The left half (x < 0) of the elbow that leads 39.5 to 40.6 mm balls from a vertical neck into a level barrel. 3,000 a year, indoors.

Datum: where both axes cross; barrel toward -y, z up.
- Neck: 49 mm tube from z = 32 up, groove 1.3 deep at z = 40 to 42.65, 4 mm hole in its left side at z = 47. It must not turn.
- Barrel: 48.5 mm journal from y = -24.5 forward, same groove at y = -32.5 to -35.15. It turns by hand.
- Dial on the barrel: rear face y = -45. It needs a 6 × 7 mm ball plunger, 7 N, at (-6, -30.9) in x, z, and half of a stop lug, 3 mm wide, at radius 35.2 to 38.2 straight below. A hand gives 4 N m there.
- Chassis: z = -47, M4 threads at x = -32, y = -28.5 and 16.
- Cover: 2.3 mm front wall, its face at y = -44.5 at the foot. Its arch has a 28.2 mm radius about the barrel's axis, and below the axis its sides spread 3° down to the chassis. The elbow must fill it.
- A feed fork enters from behind: head at z = -7 to 17, from x = -13 inward; arm at z = -7 to -4, swinging between y = -13 and 24.

An elbow with two grooved sockets can't be drawn from a mould in one piece, so it is split on the plane of both axes. ABS is tough enough, and each half comes off along x.

A rib in each socket lies in its tube's groove. It holds the neck and lets the barrel turn, with no extra parts. A 3.9 mm peg enters the neck's hole and stops it turning. The way narrows to 41.4 mm in the elbow, which leaves 0.8 mm for the largest ball.

The screw slots in the two feet are open outward, so the sideways draw forms them. The soles lean 3° and bear at the screws. Three bosses with 5 mm spigots locate and screw the other half.

The plunger's bore runs along y, so a slide cores it; it is then reamed to 5.93 mm for pressing. At the stop, 4 N m / 36.7 mm = 109 N. Even without help from the other half, the 3 × 3 mm lug sees about 31 MPa.

A notch and a slot let the fork's head and arm in.

CAD program (build123d, mm):

```python
"""Duct left."""

from functools import cache
from math import cos, radians, sin, tan
from build123d import *

WALL = 2.5
DRAFT = 1
RIB_DRAFT = 0.6
LEAD_IN = 0.5
BLEND, SHUT_OFF = 1.2, 3  # radius where two walls meet; lean of an edge at which the halves of the mould shut on each other
PILOT = 2.3
DECK_Z = 213
SHEET = 2
DECK_TOP = DECK_Z + SHEET
FORK_DECK = 40
AXIS_Z = 262
BORE = 42
BARREL_Y = (-24.5, -118.5)
BARREL_JOURNAL = 48.5  # in the dial and the duct; its shoulder backs the dial all round against the detent
DUCT_FRONT, DUCT_R, DUCT_TOP = -44.7, 27.7, 51
GROOVE_Z, GROOVE_W, GROOVE_DEEP = 8, 2.65, 1.3  # in barrel and neck
DUCT_SCREWS = [(-31.5, 36), (29, 28), (-18, -31.5)]
DUCT_FEET, DUCT_FOOT_X, DUCT_SOLE, SOLE_KNEE = (-28.5, 16), 32, 3.3, 29.5
APRON_HALF = 30  # at its foot; it fills the cover's arch
DETENT_R = 31.5
DETENT_WAY = -101
PLUNGER = (6, 7)
PLUNGER_Y = DUCT_FRONT
STOP_R, STOP_HALF, STOP_DEEP = (35.2, 38.2), 3, 2.4  # the lug that ends the barrel's turn, and its track in the dial
NECK_D = 49
NECK_Z = 294
NECK_PEG, NECK_PEG_Z = 4, 15  # keeps the neck from turning
DIAL_Y = -45


def prism(sketch, z0, z1, angle=DRAFT):
    """A sketch raised from z0 to z1, narrowing toward z1 by the draft angle."""
    with BuildPart() as solid:
        extrude(Pos(0, 0, z0) * sketch, abs(z1 - z0), dir=(0, 0, z1 - z0))
        if angle:
            sides = solid.faces().filter_by(lambda face: abs(face.normal_at().Z) < 0.01)
            draft(sides, Plane((0, 0, z0), z_dir=(0, 0, z1 - z0)), angle)
    return solid.part


def oblong(x0, x1, y0, y1, r=0):
    with BuildSketch() as sketch:
        with Locations(((x0 + x1) / 2, (y0 + y1) / 2)):
            RectangleRounded(x1 - x0, y1 - y0, r) if r else Rectangle(x1 - x0, y1 - y0)
    return sketch.sketch


def outline(points):
    """A closed outline through (x, y) or (x, y, corner radius)."""
    with BuildSketch() as sketch:
        with BuildLine():
            Polyline([p[:2] for p in points], close=True)
        make_face()
        for x, y, r in (p for p in points if len(p) > 2):
            fillet(sketch.vertices().sort_by_distance((x, y, 0))[0], r)
    return sketch.sketch


def turned(profile):
    """A profile of (radius, z) or (radius, z, corner radius) revolved about z."""
    with BuildPart() as solid:
        revolve(Plane.XZ * outline(profile), Axis.Z)
    return solid.part


def cone(d, z0, z1, angle=RIB_DRAFT):
    r = d / 2 - abs(z1 - z0) * tan(radians(angle))
    return turned([(0, z0), (d / 2, z0), (r, z1), (0, z1)])


def raised(sketch, z0, z1, angle=DRAFT, mode=Mode.ADD, on=Plane.XY):
    add(on.location * prism(sketch, z0, z1, angle), mode=mode)


def pocket(sketch, z0, z1, angle=DRAFT, on=Plane.XY):
    raised(sketch, z0, z1, angle, Mode.SUBTRACT, on)


def bosses(d, z0, z1, at=((0, 0),), angle=RIB_DRAFT, mode=Mode.ADD, on=Plane.XY):
    """Round bosses, d across at z0 and narrowing toward z1."""
    boss = cone(d, z0, z1, angle)
    add([on.location * Pos(x, y) * boss for x, y in at], mode=mode)


def holes(d, z0, z1, at=((0, 0),), angle=0, on=Plane.XY):
    bosses(d, z0, z1, at, angle, Mode.SUBTRACT, on)


def lead_in(d, z, way, at=((0, 0),), on=Plane.XY):
    """A chamfer at the mouth z of a bore that runs toward way."""
    holes(d + 2 * LEAD_IN, z, z + way * (LEAD_IN + 0.2), at, 45, on)


def polar(r, angle):
    return r * cos(radians(angle)), r * sin(radians(angle))


def blend(body, r, *points):
    """Rounds the corners that pass nearest to the points."""
    fillet([body.edges().sort_by(lambda edge: edge.distance_to(point))[0] for point in points], r)


ALONG_X = Plane.YZ  # sketch (y, z), depth x
ALONG_Y = Plane.XZ  # sketch (x, z), depth -y


def socket_wall(r, start, end):
    """The bore of a socket with the rib that lies in its tube's groove."""
    a, b, crest = start + GROOVE_Z, start + GROOVE_Z + GROOVE_W, r - GROOVE_DEEP + 0.1
    return [(r, start - 0.2), (r, a + 0.1), (crest, a + 0.25), (crest, b - 0.25), (r, b - 0.1), (r, end)]


@cache
def duct_room():
    """The ball's way, run out past both sockets."""
    r, neck, start, top, front = BORE / 2, NECK_Z - AXIS_Z, -BARREL_Y[0], DUCT_TOP + 3, 3 - DUCT_FRONT
    with BuildPart() as room:
        add(Rot(0, 0, 90) * turned([(0, -r - 0.3), (r + 0.5, -r + 0.3, 15), (r + 0.5, neck - 1), *socket_wall(NECK_D / 2, neck, top), (0, top)]))
        add(ALONG_Y.location * Rot(0, 0, 90) * turned([(0, 3), (r - 0.3, 3), (r, start - 1), *socket_wall(BARREL_JOURNAL / 2 + 0.15, start, front), (0, front)]))
    return room.part


def under_soles():
    """The duct's soles rise toward the middle, so that they bear at the screws."""
    foot, end = DECK_TOP - AXIS_Z, DUCT_FOOT_X + 5.5
    return ALONG_Y.location * prism(outline([(0, foot + SOLE_KNEE * tan(radians(SHUT_OFF))), (SOLE_KNEE, foot), (end, foot), (end, foot - 30), (0, foot - 30)]), -80, 80, 0)


def duct_half():
    """What both halves share, drawn on the +x side of the parting plane."""
    r, neck, foot, start = BORE / 2, NECK_Z - AXIS_Z, DECK_TOP - AXIS_Z, -BARREL_Y[0]
    socket = NECK_D / 2 + WALL
    with BuildPart() as half:
        add(turned([(0, -r - 2.9), (r + 3, -r - 2.2, 17.5), (r + 3, neck - 6), (socket, neck - 1), (socket, DUCT_TOP - 0.3), (NECK_D / 2 - 2, DUCT_TOP), (0, DUCT_TOP)]))
        add(ALONG_Y.location * turned([(0, 2), (r + 2.2, 2), (r + 2.5, start - 5), (DUCT_R, start - 1), (DUCT_R, -DUCT_FRONT - 0.5), (r, -DUCT_FRONT - 0.2), (0, -DUCT_FRONT - 0.2)]))
        pocket(oblong(-60, 0, -60, 60), -60, 60, 0)
        with BuildPart():  # apron
            raised(oblong(DUCT_FRONT, DUCT_FRONT + 2.8, foot - 1, -12), 0, APRON_HALF, RIB_DRAFT, on=ALONG_X)
            raised(oblong(-APRON_HALF, APRON_HALF, 2 * DUCT_FRONT, 0), foot - 1, 0, SHUT_OFF, Mode.INTERSECT)
        raised(oblong(10.6, 13.4, foot - 1, -8), 0, r + 2, RIB_DRAFT, on=ALONG_X)  # rear leg
        raised(oblong(DUCT_FRONT + 1, DUCT_FEET[0] - 5, foot - 1, foot + DUCT_SOLE), 0, DUCT_R - 0.3, RIB_DRAFT, on=ALONG_X)
        for y in DUCT_FEET:
            raised(oblong(y - 5.8, y + 5.8, foot - 1, foot + DUCT_SOLE), 0, DUCT_FOOT_X + 5, RIB_DRAFT, on=ALONG_X)
            with BuildSketch(mode=Mode.PRIVATE) as eye:
                with BuildLine():
                    end = CenterArc((DUCT_FOOT_X, y), 2.2, 92, 176)
                    Polyline(end @ 1, (DUCT_FOOT_X + 6, y - 2.4), (DUCT_FOOT_X + 6, y + 2.4), end @ 0)
                make_face()
            pocket(eye.sketch, foot - 1, foot + 4, 0)
        add(under_soles(), mode=Mode.SUBTRACT)
        blend(half, BLEND, (r / 2, DUCT_FRONT + 2.8, foot + DUCT_SOLE), (r / 2, 13.4, foot + DUCT_SOLE))
        blend(half, BLEND, (r / 2, DUCT_FRONT + 2.8, -DUCT_R + 2))
        raised(oblong(-36, -20, 20, 41, 4), 0, WALL, on=ALONG_X)  # flanges for the three screws
        raised(oblong(20, 33.5, 22, 36, 4), 0, WALL, on=ALONG_X)
        raised(oblong(-27, -13, -35.8, -15, 4), 0, WALL, on=ALONG_X)
        blend(half, 1, (12.8, 13.3, -19), (13.7, 10.7, -19.9), (20.6, 12, -8.2))  # roots of the leg and of two flanges
        blend(half, 1, (WALL, -25.2, -27.6), (WALL, -21.5, -25.5), (WALL, -16.3, -23.3))
        blend(half, 1, (WALL, -30.4, 27.6), (WALL, -26.9, 36), (WALL, -25.9, 29.3))
        raised(oblong(DIAL_Y - STOP_DEEP + 0.4, DUCT_FRONT + 1, -STOP_R[1], -STOP_R[0]), 0, STOP_HALF, RIB_DRAFT, on=ALONG_X)  # stop for the dial
    return half.part


def fork_gate(width):
    """The notch in the duct's back through which the fork's head comes."""
    return ALONG_X.location * prism(oblong(12, 26, -10.5, 19.5), 0, width, SHUT_OFF)


DETENT_AT = polar(DETENT_R, DETENT_WAY)


@cache
def duct_left_moulding():
    arm, (x, z), (d, length) = DECK_TOP + FORK_DECK - AXIS_Z, DETENT_AT, PLUNGER
    with BuildPart() as duct:
        add(duct_half())
        mirror(about=Plane.YZ, mode=Mode.REPLACE)
        bosses(7, 0, -10, DUCT_SCREWS, on=ALONG_X)
        bosses(5, 0, 1.5, DUCT_SCREWS, on=ALONG_X)
        raised(oblong(DUCT_FRONT + 1, PLUNGER_Y + length + 3, z - d / 2 - 2, -BORE / 2), 0, x - d / 2 - 2, on=ALONG_X)  # block for the detent
        add([duct_room(), fork_gate(-14)], mode=Mode.SUBTRACT)
        holes(d - 0.3, -DUCT_FRONT, -PLUNGER_Y - length - 0.5, [DETENT_AT], RIB_DRAFT, ALONG_Y)  # cored by a slide, then reamed
        holes(PILOT, 1.5, -10, DUCT_SCREWS, RIB_DRAFT, ALONG_X)
        bosses(NECK_PEG - 0.1, -NECK_D / 2 - 1, 2.5 - NECK_D / 2, [(0, NECK_Z + NECK_PEG_Z - AXIS_Z)], on=ALONG_X)
        pocket(oblong(-15.5, 26, arm - 1.5, arm + 4.5), -DUCT_R - 1, -5, on=ALONG_X)  # the fork's arm swings here
    return duct.part


d, floor = PLUNGER[0], -PLUNGER_Y - PLUNGER[1]
with BuildPart() as duct:
    add(duct_left_moulding())
    holes(d - 0.07, -DUCT_FRONT, floor, [DETENT_AT], on=ALONG_Y)  # the ball plunger is pressed down to the end of this hole
    lead_in(d - 0.07, -DUCT_FRONT, -1, [DETENT_AT], ALONG_Y)

result = duct.part
```
